If the controller fails, this piece on a robot's lower arm must stop the arm at the shoulder. The arm swings 70 degrees each way from upright and must be stopped within a few degrees more. Two fixed pegs with rubbery bushes of 32 mm stand 95 mm from the shoulder axis, at 159 degrees forward and 61 degrees back of upright. The aluminium arm offers a flat seat with two M8 threads, right through its 14.4 mm wall, 76 mm from the axis and 32 and 66 degrees forward of the arm's own line. The bushes stand from 1.6 to 21.6 mm above the seat, and a wall lies 23.6 mm above it. The arm's boss reaches 51 mm from the axis, and the housing starts at 127 mm. The arm can arrive at 120 degrees a second, and the motor can push with 650 N m. One per robot, 1,000 a year.

The pegs settle the two edges. A 32 mm bush at 95 mm radius covers 9.7° either side of its centre. With edges at 21° and 77° forward of the arm's line, both touch at about 72° of swing, 2° past the working range.

The shape is a flat ring sector from 56 to 122 mm radius. It covers the whole bush and clears boss and housing. It is laser-cut from 20 mm mild steel, which meets 18.4 mm of the bush's length and leaves 3.6 mm to the wall.

650 N m is about 6.9 kN at the edge. With its turning effect, the worse of the two screws would take about 7 kN if they held the sector alone, or about 210 MPa in the core of an M8.

That is the steady push only; a fast arm hits harder. With an estimated 20 kg m² about the shoulder, 120° a second is about 44 J, and the motor adds about 28 J while the bush gives 4 mm, half its wall. A force that rises evenly to take 72 J in 4 mm peaks at about 36 kN. The worse M8 would then see about 1,100 MPa, and a class 12.9 screw shears at about 730 MPa. So two hardened 10 mm dowels carry the blow, 100 mm from the axis at 32° and 66°, and the screws only clamp.

The dowels are 35 mm long. They are pressed into the sector with retaining compound, flush with its top, and stand 15 mm out of its underside. The worse one takes about 21 kN. Less its chamfer, 13 mm of it bears in the arm's wall, at about 160 MPa; heat-treated cast aluminium yields at about 200 MPa.

The arm's designer is asked for two holes at the same places, reamed to 10.05 mm and 16 mm deep. In both pieces the two holes lie 58.47 mm apart, within 0.015 mm, so that the sector always slips on. The sector isn't to be made before the arm's drawing has its two holes: with the dowels in, it couldn't seat, and on the screws alone it can't be trusted to stop the arm at full speed.

The 15 mm counterbores are 8.5 mm deep, so the heads lie below the surface and 11.5 mm of steel stays under them. Corners are rounded to 4 mm.

CAD program (CadQuery, mm):

```python
"""Stop sector."""

import math
import cadquery as cq


def polar(r, angle):
    return r * math.cos(math.radians(angle)), r * math.sin(math.radians(angle))


SECTOR_R, SECTOR_ANGLES, SECTOR_THICK, SECTOR_WEB = (56, 122), (21, 77), 20, 11.5
SECTOR_SCREWS = [polar(76, a) for a in (32, 66)]
SECTOR_DOWELS = [polar(100, a) for a in (32, 66)]  # carry the blow; pressed in here, a slip fit in the arm

(near, far), (a, b) = SECTOR_R, SECTOR_ANGLES
middle = (a + b) / 2

sector = (
    cq.Workplane("XY")
    .moveTo(*polar(near, a))
    .lineTo(*polar(far, a))
    .threePointArc(polar(far, middle), polar(far, b))
    .lineTo(*polar(near, b))
    .threePointArc(polar(near, middle), polar(near, a))
    .close()
    .extrude(SECTOR_THICK)
    .edges("|Z")
    .fillet(4)
)

# counterbores and screw holes
sector = (
    sector.faces(">Z")
    .workplane(origin=(0, 0, 0))
    .pushPoints(SECTOR_SCREWS)
    .cboreHole(9, 15, SECTOR_THICK - SECTOR_WEB)
)

# dowel holes
sector = (
    sector.faces(">Z")
    .workplane(origin=(0, 0, 0))
    .pushPoints(SECTOR_DOWELS)
    .hole(10)
)

result = sector
```
